A door's gearmotor hangs on the door's upright shaft, and something must stop its case from turning. The datum is the shaft's axis, at the case's top face.

- The case has four M3 threads, 24 mm inboard and 9 mm outboard, each 10.5 mm to either side.
- A 16 mm collar turns with the shaft and rises through this face.
- A fixed pin, 7.1 mm in diameter, hangs 90 mm inboard and 17 mm forward.
- A deck lies 2.5 mm above the face, cut away over the screws.
- The motor's round tail runs inboard, from 30.5 to 76 mm from the axis. It rises 1.7 mm above the face, where it is 6.2 mm wide to either side.
- The motor slides in sideways, moving inboard, and must then centre itself on the shaft.
- The motor's clutch slips at 5 N m.
- The door's lock, 244 mm from the shaft, may shake by 0.5 mm at most.
- Each robot has two left-hand and two right-hand doors, and 12,000 pieces are needed a year.

Only 2.5 mm of height is free, so the part is a flat plate, 2 mm thick. Its arm runs forward of the motor's tail and clears it by 7.5 - 6.2 = 1.3 mm. Flat also means that one piece, turned over, serves both hands. At 12,000 a year it is blanked and pierced in one stroke from mild steel, then zinc-plated.

An open fork takes the pin. It faces inboard, so it slides on as the motor goes in, and its mouth is flared to find the pin. The slot runs past the pin by 2.45 mm, so the motor can shift and centre on its shaft. The slot is 7.25 mm wide. Its 0.15 mm of play grows to 0.15 × 244/90 = 0.4 mm at the lock.

When the clutch slips, the pin pushes with 5 / 0.09 = 56 N. The arm is 19 mm wide where it leaves the body, 60 mm from the pin: 3,360 N mm over 120 mm³ is 28 MPa. A single prong, 5.9 mm wide at its root and 6 mm from the pin's middle, sees about the same. A 17 mm bore clears the collar.

CAD program (FreeCAD, mm):

```python
"""Torque arm. Screwed on a door's gearmotor; its fork lets the motor centre itself on the shaft. Turned over, it serves the left side."""

import FreeCAD as App
import Part
from FreeCAD import Vector

CLEAR = {2.9: 3.4, 3: 3.4, 3.5: 4.1, 4: 4.5, 4.2: 4.8, 5: 5.5, 6: 6.6}  # clearance holes
TORQUE_ARM, TORQUE_PIN, TORQUE_PLAY, TORQUE_T, TORQUE_BORE = (90, 17), (7.1, 8), 0.15, 2, 17  # the pin: inboard and ahead of the shaft; its diameter and length
GEARBOX_SCREWS = [(x, y) for x in (-24, 9) for y in (-10.5, 10.5)]


def drill(shape, d, points, reach=8):
    """Holes that go so far to each side of their points."""
    return shape.cut([Part.makeCylinder(d / 2, 2 * reach, Vector(x, y, -reach)) for x, y in points])


def torque_arm_outline():
    (reach, ahead), slot = TORQUE_ARM, (TORQUE_PIN[0] + TORQUE_PLAY) / 2
    prong = [(-reach - 9, 9.5), (-reach - 9, slot + 2), (-reach - 4, slot), (6 - reach, slot)]
    return [(-30, -16), (15, -16), (15, 16), (-30, ahead + 9.5), *((x, ahead + y) for x, y in prong), *((x, ahead - y) for x, y in prong[::-1]), (-30, ahead - 9.5)]


points = [Vector(x, y, 0) for x, y in torque_arm_outline()]
outline = Part.Face(Part.makePolygon(points + points[:1]))
arm = outline.extrude(Vector(0, 0, TORQUE_T))
arm = arm.makeFillet(TORQUE_T / 2, [e for e in arm.Edges if e.BoundBox.ZLength > TORQUE_T / 2])
arm = drill(arm, TORQUE_BORE, [(0, 0)])
arm = drill(arm, CLEAR[3], GEARBOX_SCREWS)

result = arm
Part.show(result)
```
